- Joins three cylinders of a robot's leg to its foot.
- Datum: the foot's ball centre; z runs up the main rod, x outward.
- Main rod: 22 mm, on the z axis, its end at z = 50, with M22 × 1 on its last 13 mm. It must be fixed rigidly, turned to face its leg.
- Two rod ends on one 10 mm pin along y, through x = 45, z = 48. Ball centres at y = ±30, balls 20 mm wide; the eyes tilt by up to 19°.
- Foot stud: M10 × 15, its axis through the datum, leaning 39.3° from z towards x; shoulder 26 mm from the datum.
- Loads: up to 3.7 kN from either rod end, but not from both at once, roughly down z; 2.2 kN up and 1.3 kN across at the foot; 175 N m in the main rod.
- Mud and water. 18 a year.

The rod ends push 45 mm beside the main rod, so the block is bent at every step. I mill it from 7075, which is strong and keeps the moving foot light.

The rod enters a socket of 30 mm outside diameter. A thread alone couldn't both be tight and face the right way. So the rod is screwed in, turned to its angle, and clamped by two M5 screws across a 1 mm slit. Above the thread, 20 mm of plain bore takes the bending.

A web 16 mm thick runs from the socket to the cross pin and down to the stud's land. Each step opens the corner between web and socket, so it has a 5 mm fillet.

At the pin, a boss of 20 mm diameter is 26 mm wide. Necks of 13 mm diameter reach on to the balls at y = ±20, which leaves the eyes room to tilt.

The slit is cut last, and the block is anodised.

The part in OpenSCAD (millimetres):

```openscad
// Ankle block.

$fn = 96;
eps = 0.01;

MAIN_HIP_R = 154;
MAIN_HIP_Z = 610;
FOOT_R = 636;
FOOT_BALL_Z = 21;
LEAD_IN = 0.5;
SLIT_W = 1;
ROD_D = 22;
ANKLE_SOCKET = 36;
ANKLE_PLAIN = 20;
ANKLE_BALL_X = 45;
ANKLE_BALL_Y = 30;
ANKLE_BALL_Z = 48;
ANKLE_D = 30;
ANKLE_TOP = 82;
ANKLE_LOW = 41;
WEB_T = 16;
ANKLE_BOSS_D = 20;
ANKLE_BOSS_W = 26;
ANKLE_NECK_D = 13;
WEB_FILLET = 5;  // where the web meets the socket: each step bends this corner open
ANKLE_LUG_W = 18;
ANKLE_LUG_OUT = 24;
ANKLE_SLIT_END = 9;
ANKLE_SCREW_X = 18;
ANKLE_SCREW_Z = [61, 75];
EYE_BALL_W = 20;
ANKLE_PIN_D = 10;
STUD_SHOULDER = 26;
STUD_COLLAR = 16;
STUD_SIZE = 10;
STUD_THREAD = 15;
CLEAR_5 = 5.5;

STUD_LEAN = atan2(FOOT_R - MAIN_HIP_R, MAIN_HIP_Z - FOOT_BALL_Z);  // the stud is plumb in the stance
WEB_R = ANKLE_BOSS_D / 2 + 1;
WEB_TOP = ANKLE_BALL_Z + WEB_R;

// Rounds the inner corners of a profile.
module fillet_inner(r) {
    offset(r = -r) offset(delta = r) children();
}

// The web from the rod's socket to the cross pin, and down to the land of the foot's stud.
module ankle_web() {
    land = [for (s = [-1, 1])
        [s * STUD_COLLAR / 2 * cos(STUD_LEAN) + STUD_SHOULDER * sin(STUD_LEAN),
         -s * STUD_COLLAR / 2 * sin(STUD_LEAN) + STUD_SHOULDER * cos(STUD_LEAN)]];
    to_pin = [ANKLE_BALL_X, ANKLE_BALL_Z] - land[1];
    rise = atan2(to_pin[1], to_pin[0]) - asin(WEB_R / norm(to_pin));
    steps = 40;
    nose = [for (k = [0:steps])
        let (a = rise - 90 + k * (180 - rise) / steps)
        [ANKLE_BALL_X + WEB_R * cos(a), ANKLE_BALL_Z + WEB_R * sin(a)]];

    rotate([90, 0, 0])
        linear_extrude(WEB_T, center = true)
            fillet_inner(5.2)
                polygon(concat([[-5, ANKLE_LOW], [0, ANKLE_LOW]], land, nose, [[-5, WEB_TOP]]));
}

// The socket with its clamp's lug, and so much of the web, as seen along the limb.
module ankle_plan(reach = 0) {
    fillet_inner(5.2) {
        circle(d = ANKLE_D);
        offset(r = 1) offset(delta = -1)
            translate([-ANKLE_LUG_OUT, -ANKLE_LUG_W / 2])
                square([ANKLE_LUG_OUT, ANKLE_LUG_W]);
        if (reach > 0)
            translate([0, -WEB_T / 2])
                square([reach, WEB_T]);
    }
}

// The space around the socket, over the web.
module over_web() {
    rotate_extrude()
        hull() {
            translate([ANKLE_D / 2 + WEB_FILLET, WEB_TOP + WEB_FILLET])
                circle(WEB_FILLET);
            polygon([[ANKLE_D, WEB_TOP], [ANKLE_D, ANKLE_TOP], [ANKLE_D / 2, ANKLE_TOP]]);
        }
}

module body() {
    difference() {
        translate([0, 0, ANKLE_LOW])
            linear_extrude(WEB_TOP + WEB_FILLET - ANKLE_LOW)
                ankle_plan(ANKLE_D * 0.75);
        over_web();
    }
    translate([0, 0, ANKLE_LOW])
        linear_extrude(ANKLE_TOP - ANKLE_LOW)
            ankle_plan();
    ankle_web();
    translate([ANKLE_BALL_X, 0, ANKLE_BALL_Z])
        rotate([90, 0, 0]) {
            cylinder(d = ANKLE_BOSS_D, h = ANKLE_BOSS_W, center = true);
            cylinder(d = ANKLE_NECK_D, h = 2 * ANKLE_BALL_Y - EYE_BALL_W, center = true);
        }
}

module rod_bore() {
    sink_r = ROD_D / 2 + LEAD_IN;
    translate([0, 0, ANKLE_TOP - ANKLE_SOCKET])
        cylinder(d = ROD_D, h = ANKLE_SOCKET + eps);
    translate([0, 0, ANKLE_TOP - ANKLE_PLAIN])
        cylinder(d = ROD_D + 0.05, h = ANKLE_PLAIN + eps);
    translate([0, 0, ANKLE_TOP - sink_r])
        cylinder(r1 = 0, r2 = sink_r + eps, h = sink_r + eps);
}

module clamp_screw() {
    rotate([90, 0, 0]) {
        translate([0, 0, -eps])
            cylinder(d = CLEAR_5, h = ANKLE_LUG_W / 2 + eps);
        cylinder(r = 2.5, h = ANKLE_LUG_W + 2);
    }
}

difference() {
    body();

    translate([ANKLE_BALL_X, 0, ANKLE_BALL_Z])
        rotate([90, 0, 0])
            cylinder(d = ANKLE_PIN_D, h = 2 * ANKLE_BALL_Y, center = true);

    rod_bore();

    translate([-ANKLE_SLIT_END - ANKLE_LUG_OUT, -SLIT_W / 2, ANKLE_LOW - eps])
        cube([ANKLE_LUG_OUT, SLIT_W, ANKLE_TOP - ANKLE_LOW + 2 * eps]);

    for (z = ANKLE_SCREW_Z)
        translate([-ANKLE_SCREW_X, ANKLE_LUG_W / 2, z])
            clamp_screw();

    rotate([0, STUD_LEAN, 0])
        translate([0, 0, STUD_SHOULDER - eps])
            cylinder(d = STUD_SIZE, h = STUD_THREAD + 5 + eps);
}
```
